At a corner of a gantry carriage, two guide rollers need a common seat on the inner face of an upright cheek plate. Datums are that face and the first roller's axis.

The first roller runs under the track. Its axis is square to the cheek and its seat faces away from it, 60 mm out. It has an M24 stud with a 28 mm eccentric collar, 22 mm long, and a nut 36 mm across flats, reached through a 52 mm hole in the cheek. The second runs on the track's edge with its axis upright, 52 mm toward the carriage's middle and 41.8 mm from the cheek; its seat is 30 mm above the first axis. It has an M20 stud, a 24 mm collar 18 mm long and a nut 30 mm across flats, reached from below. Allow 8 kN on the first roller, centred 16.5 mm beyond its seat, and 1 kN on the second. Wood dust; 48 a year.

Both rollers must keep their angle and distance to each other, so one solid block holds them. It is 60 mm square S235 bar, sawn to 117 mm, with both collar bores reamed.

The studs are short, so pockets bring the nuts close. Behind the first roller a 54 x 52 mm pocket, 35 mm deep, leaves a 25 mm wall for the 22 mm collar. A second pocket, 40 mm deep from below, leaves 20 mm for the 18 mm collar. It is open toward the track. Both pockets have room for a socket, since the nuts are tightened after the eccentrics are set. A 3 mm web remains between them.

The weakest section is where the two pockets overlap, 41 mm behind the first roller's seat. There 8 kN acts on a lever of 57.5 mm, or 460 N m, and the modulus is about 33,000 mm3, so the stress is 14 MPa. The back face is welded to the cheek.

The part in CadQuery (millimetres):

```python
"""Left roller block.

x runs along the first roller's axis, out from the cheek, whose face is at x = -30; z points toward the carriage's middle, and up is -y.
"""

import cadquery as cq

TRACK_OUT = 45
CHEEK_U = 110
UNDER_ROLLER, SIDE_ROLLER = (72, 29, 24, 49, 28, 22, 25, 36), (47, 24, 20, 40, 24, 18, 20, 30)
ROLLER_SQUEEZE = 0.3
ROLLER_BAR, ROLLER_BAR_Y, SIDE_ROLLER_Y = 60, (-35, 82), 52
SOCKET_WAY = 52  # room for the socket that tightens an under roller's nut
SIDE_U = TRACK_OUT - ROLLER_SQUEEZE + SIDE_ROLLER[0] / 2


def rounded(width, height, radius):
    return cq.Sketch().rect(width, height).vertices().fillet(radius)


SIDE_ROLLER_X = CHEEK_U - ROLLER_BAR / 2 - SIDE_U
UNDER_POCKET, SIDE_POCKET, SIDE_POCKET_X = (SOCKET_WAY, SOCKET_WAY + 2, 25), (56, 44, 12), 17  # for the rollers' nuts
hand = -1

half = ROLLER_BAR / 2
under_pocket = (
    cq.Workplane("YZ", origin=(-half, 0, 0))
    .placeSketch(rounded(*UNDER_POCKET))
    .extrude(ROLLER_BAR - UNDER_ROLLER[6])
)
side_pocket = (
    cq.Workplane("XZ", origin=(SIDE_POCKET_X, -half, SIDE_ROLLER_Y))
    .placeSketch(rounded(*SIDE_POCKET))
    .extrude(-(ROLLER_BAR - SIDE_ROLLER[6]))
)
under_hole = cq.Workplane("YZ", origin=(half, 0, 0)).circle(UNDER_ROLLER[4] / 2).extrude(-UNDER_ROLLER[6])
side_hole = (
    cq.Workplane("XZ", origin=(SIDE_ROLLER_X, half, SIDE_ROLLER_Y))
    .circle(SIDE_ROLLER[4] / 2)
    .extrude(SIDE_ROLLER[6])
)

bar = (
    cq.Workplane("XY", origin=(0, 0, ROLLER_BAR_Y[0]))
    .rect(ROLLER_BAR, ROLLER_BAR)
    .extrude(ROLLER_BAR_Y[1] - ROLLER_BAR_Y[0])
    .cut(under_pocket)
    .cut(side_pocket)
    .cut(under_hole)
    .cut(side_hole)
)
if hand < 0:
    bar = bar.mirror("XZ")

result = bar
```
